To keep a pool robot's track from running off the outer end of its roller, a removable edge is needed there, so that the track can be changed from the side. The drum's end face is the datum: its bore is 42.5 wide, its spokes begin 4 inside and its hub 0.5; the track's side runs 1 inside, with lug tops 33.4 from the axis. Outside, a journal with a hexagon of 13 across flats extends for 3 mm and then has a shoulder of 15.4, and a fixed bush rim stands at 3.5. The part turns with the roller at 45 rpm in gritty water, which must pass through it to fill and drain the roller; the track may lean on it with 100 N if the cable drags the robot sideways. Yearly need: 40,000.

The flange only guides, but the track rubs on it in grit, so it is moulded in acetal.

At 70 across it stands 1.6 above the lugs' tops, so the whole side of the track meets it. The thickness of 3 fits between drum and shoulder and leaves 0.5 to the bush's rim. Both edges of the rim are chamfered by 0.8, so that a lug slides in past them.

A ring 3 deep and 42.2 across centres it in the drum's bore and stays 1 clear of the spokes. A hexagonal hole of 13.2 makes it turn with the journal, whose shoulder overlaps the flats by 1.1 and holds it on.

Four holes of 7 let water through. The piece has no undercut and needs only a simple two-part mould.

The part in CadQuery (millimetres):

```python
"""Roller flange. Outer flange of a roller, keyed on the journal; z runs outward from the pulley's drum."""

import math
import cadquery as cq

KEYS = 4
FLOOD_R = 15
FLOOD_D = 7
COG_H = 3
ROLLER_DRUM_R = 26.3
FLANGE_D = 70
FLANGE_T = 3
JOURNAL_FLATS = 13

DRUM_RIM = COG_H + 2.3  # from a drum's face to its bore


def turned(points):
    """A body of revolution about z from its section (r, z)."""
    return cq.Workplane("XZ").polyline(points).close().revolve(360, (0, 0, 0), (0, 1, 0))


def hexagon(flats, z, length):
    """A six-sided spigot or socket along z, so wide across its flats."""
    r = flats / 2 / math.cos(math.radians(30))
    corners = [(r * math.cos(math.radians(60 * k)), r * math.sin(math.radians(60 * k))) for k in range(6)]
    return cq.Workplane("XY", origin=(0, 0, z)).polyline(corners).close().extrude(length)


def flood_holes():
    """Water fills and leaves a roller through them."""
    return cq.Workplane("XY").polarArray(FLOOD_R, 180 / KEYS, 360, KEYS).circle(FLOOD_D / 2).extrude(FLANGE_T)


ring = ROLLER_DRUM_R - DRUM_RIM + 0.1
result = (
    turned([(0, 0), (ring - 2, 0), (ring - 1.9, -3), (ring - 0.5, -3), (ring, -2.4), (ring, 0), (FLANGE_D / 2 - 0.8, 0),
            (FLANGE_D / 2, 0.8), (FLANGE_D / 2, FLANGE_T - 0.8), (FLANGE_D / 2 - 0.8, FLANGE_T), (0, FLANGE_T)])
    .cut(hexagon(JOURNAL_FLATS + 0.2, 0, FLANGE_T))
    .cut(flood_holes())
)
```
